Please design the plate that closes the underside of a folded steel fibre cassette. It is removed only for work on the fibres, and the cassette slides through a panel opening, so nothing may stand proud below.

Take the faceplate's front and the centreline as datums. The plate seats on two inward lips, 12 mm wide, running from 20 to 96 mm back along both sides of a body 101.6 mm wide. The faceplate's back is at 1.0 mm and the rear wall's outer face at 114.5. The rear wall ends 0.5 mm above the lips' seat, the sides 0.3 mm above it. M3 × 8 screws with 90 degree countersunk heads, 5 mm across and small, go into rivet nuts at ±44 mm, 28 and 88 mm back. The nuts have a 4 mm mouth, and their thread starts 2.5 mm above the seat. Indoor use; 4,000 a year.

Flat sheet is enough here, because the lips carry the plate along both sides. I use 1 mm DC01 steel, laser cut, then drilled and countersunk in a jig, deburred and powder coated.

The plate is 101.6 × 113 mm with 2 mm corners. It starts 0.5 mm behind the faceplate and runs under the rear wall to its outer face. The walls end above the seat, so the plate rests on the lips alone and can't rock on an edge.

The screw heads decide the holes. A full countersink would leave a knife edge in 1 mm sheet, so I stop it at 0.65 mm: 5.4 mm across at the surface, running into a 4.1 mm hole. The head is 1.2 mm deep, and its end passes into the nut's 4 mm mouth. The head finishes flush, and the screw still fills the nut's thread.

The part in FreeCAD (millimetres):

```python
"""Floor."""

import FreeCAD as App
import Part
from FreeCAD import Vector

T = 1
WIDTH = 101.6
DEPTH = 114.5
FLOOR_R = 2
SEAM = 0.5
FLOOR_L = DEPTH - T - SEAM
FLOOR_Y = DEPTH - FLOOR_L / 2
NUT_X, NUT_PITCH = WIDTH / 2 - 6.8, 60  # four M3 blind rivet nuts, set from outside after coating
FLOOR_HOLE, FLOOR_SINK = 4.1, 5.4  # for M3 screws with small countersunk heads

floor = Part.makeBox(WIDTH, FLOOR_L, T, Vector(-WIDTH / 2, FLOOR_Y - FLOOR_L / 2, 0))
floor = floor.makeFillet(FLOOR_R, [e for e in floor.Edges if e.BoundBox.ZLength > T / 2])

for x in (-NUT_X, NUT_X):
    for y in (FLOOR_Y - NUT_PITCH / 2, FLOOR_Y + NUT_PITCH / 2):
        hole = Part.makeCylinder(FLOOR_HOLE / 2, T + 2, Vector(x, y, -1))
        sink = Part.makeCone(
            FLOOR_SINK / 2, FLOOR_HOLE / 2, (FLOOR_SINK - FLOOR_HOLE) / 2, Vector(x, y, 0)
        )
        floor = floor.cut(hole).cut(sink)

result = floor
Part.show(result)
```
